A robot lifts cartons of up to 20 kg with suction cups. Design the plate that carries the cups and closes the vacuum channels above them. Positions are from the tool's axis.

- Fifteen cups, five by three at 67 mm pitch, 66 N each. Their G1/4 stems are 9.5 mm long under a 17 mm hexagon.
- Above lies a manifold plate, 330 x 200 mm, whose 12.7 mm wide channels follow the three rows and the two end columns of cups. Its M5 clearance holes are at (±156, ±92), (±52, ±92), (±48, ±33) and (±156, 0).
- A rubber gasket, 1 mm thick and 22 mm wide, runs along the channels.
- Four M8 screws from below, at (±14, ±19), clamp both plates to the tool's adapter. The joint must not creep.
- Every gram counts against the robot's payload. 1,200 a year.

I mill it from 6061-T6 plate: light, stiff, and good for fine threads. The outline matches the manifold, 330 x 200 mm.

If the gasket lay between the plates over its whole area, the M8 screws would clamp rubber and slacken. So it lies in a bed 25 mm wide and 0.8 mm deep along the channels. The plates meet metal on metal, and the gasket is squeezed by 0.2 mm whatever the screws do.

The plate is 12 mm thick. Under the bed that leaves 11.2 mm of thread, so the 9.5 mm stems stop short of the gasket. The fourteen M5 holes are tapped through, and the screws come from above.

The M8 heads sit in counterbores 4 mm deep with 8 mm of metal under them. They stand out 4 mm below, far above the cups' lips. The bed, the holes and the rim are cut in one set-up, so they line up.

The part in build123d (millimetres):

```python
"""Cup plate."""

from typing import NamedTuple
from build123d import *

LEAD = 0.5  # lead-in chamfer
PITCH = {3: 0.5, 4: 0.7, 5: 0.8, 6: 1, 8: 1.25, 10: 1.5, 12: 1.75, 16: 2}
CLEAR = {3: 3.4, 4: 4.5, 5: 5.5, 6: 6.6, 8: 9, 10: 11, 12: 13.5, 16: 17.5, 20: 22}
COUNTERBORE = {5: 10, 6: 11, 8: 14, 10: 18, 12: 20, 16: 26}
DOWN = (Align.CENTER, Align.CENTER, Align.MAX)


def at_z(z, way=1, x=0, y=0):
    return Plane((x, y, z), x_dir=(1, 0, 0), z_dir=(0, 0, way))


def corners(x, y):
    return [(x, y), (-x, y), (-x, -y), (x, -y)]


class Flat(NamedTuple):
    plane: Plane
    size: object  # a diameter, or length and width
    hole: float = 0  # diameter in the middle that holds no metal
    high: float = 8  # room that is cleared above the face
    corner: float = 10


class Bore(NamedTuple):
    plane: Plane
    d: float
    depth: float
    cored: float = 0
    lead: float = LEAD


class Groove(NamedTuple):
    """In the wall of a bore; the plane is its upper side."""
    plane: Plane
    d: float
    width: float


class Holes(NamedTuple):
    plane: Plane
    spots: list
    d: float
    depth: float
    kind: str = "drill"  # drill, tap, ream or seat (flat-bottomed)
    through: bool = False
    pitch: float = 0


def tapped(plane, spots, size, depth, through=False):
    return Holes(plane, spots, size, depth, "tap", through, PITCH[size])


def clearance(plane, spots, size, depth):
    return Holes(plane, spots, CLEAR[size], depth, "drill", True)


def seats(plane, spots, d, high=5):
    """Spot faces or counterbores whose floors lie in the plane."""
    return Holes(plane.offset(high), spots, d, high, "seat")


def machine(features):
    for feature in features.values():
        if isinstance(feature, Flat):
            extrude(disc(feature.size, feature.plane) if not isinstance(feature.size, tuple) else
                    outline(corners(feature.size[0] / 2, feature.size[1] / 2), feature.corner, feature.plane), feature.high, dir=feature.plane.z_dir, mode=Mode.SUBTRACT)
        elif isinstance(feature, Bore):
            r, lead = feature.d / 2, feature.lead
            mouth = [(r, -lead), (r + lead, 0)] if lead else [(r, 0)]
            turned([(0, -feature.depth), (r, -feature.depth), *mouth, (0, 0)], feature.plane, Mode.SUBTRACT)
        elif isinstance(feature, Groove):
            extrude(disc(feature.d, feature.plane), feature.width, dir=-feature.plane.z_dir, mode=Mode.SUBTRACT)
        else:
            with Locations(feature.plane), Locations(*feature.spots):
                Cylinder(feature.d / 2, feature.depth, align=DOWN, mode=Mode.SUBTRACT)


def outline(points, radius=0, plane=Plane.XY):
    turn = sum(a[0] * b[1] - a[1] * b[0] for a, b in zip(points, [*points[1:], points[0]]))
    with BuildSketch(plane) as sketch:
        Polygon(*(points if turn > 0 else points[::-1]), align=None)
        if radius:
            fillet(sketch.vertices(), radius)
    return sketch.sketch


def disc(d, plane=Plane.XY):
    with BuildSketch(plane) as sketch:
        Circle(d / 2)
    return sketch.sketch


def turned(profile, plane=Plane.XY, mode=Mode.ADD, blend=0):
    """Revolves (radius, height) points about the plane's z axis; blend rounds the corners off the axis."""
    with BuildSketch(Plane(plane.origin, x_dir=plane.x_dir, z_dir=-plane.y_dir)) as section:
        add(outline([point[:2] for point in profile]))
        for r, z, *own in profile:
            if r and (radius := own[0] if own else blend):
                fillet(section.vertices().sort_by_distance((r, z, 0))[0], radius)
    revolve(section.sketch.faces(), Axis(plane.origin, plane.z_dir), mode=mode)


SQUEEZED = 0.8
ADAPTER_SPOTS = corners(14, 19)
PLATE_SIZE = (330, 200)
PLATE_CORNER = 8
CUP_PLATE_THICK = 12
CUP_PITCH = 67
CUP_THREAD = 13.16
CUP_THREAD_PITCH = 1.337
CUP_SPOTS = [(i * CUP_PITCH, j * CUP_PITCH) for j in (-1, 0, 1) for i in (-2, -1, 0, 1, 2)]
BED_WIDTH = 25
PLATE_SPOTS = [*corners(156, 92), *corners(52, 92), *corners(48, 33), (156, 0), (-156, 0)]
CUP_PLATE_SEAT = at_z(4 - CUP_PLATE_THICK, -1)
CUP_PLATE_CUTS = {
    "cup threads": Holes(Plane.XY, CUP_SPOTS, CUP_THREAD, CUP_PLATE_THICK, "tap", True, CUP_THREAD_PITCH),
    "plate threads": tapped(Plane.XY, PLATE_SPOTS, 5, CUP_PLATE_THICK, True),
    "adapter screw holes": clearance(Plane.XY, ADAPTER_SPOTS, 8, CUP_PLATE_THICK),
    "counterbores": seats(CUP_PLATE_SEAT, ADAPTER_SPOTS, COUNTERBORE[8], 4),
}


def ladder(width):
    """A band of that width along all the vacuum channels."""
    with BuildSketch() as band:
        RectangleRounded(4 * CUP_PITCH + width, 2 * CUP_PITCH + width, width / 2)
        with GridLocations(0, CUP_PITCH, 1, 2):
            RectangleRounded(4 * CUP_PITCH - width, CUP_PITCH - width, 16 - width / 2, mode=Mode.SUBTRACT)
    return band.sketch


with BuildPart() as plate:
    with BuildSketch():
        RectangleRounded(*PLATE_SIZE, PLATE_CORNER)
    extrude(amount=-CUP_PLATE_THICK)
    extrude(ladder(BED_WIDTH), -SQUEEZED, mode=Mode.SUBTRACT)
    machine(CUP_PLATE_CUTS)

result = plate.part
```
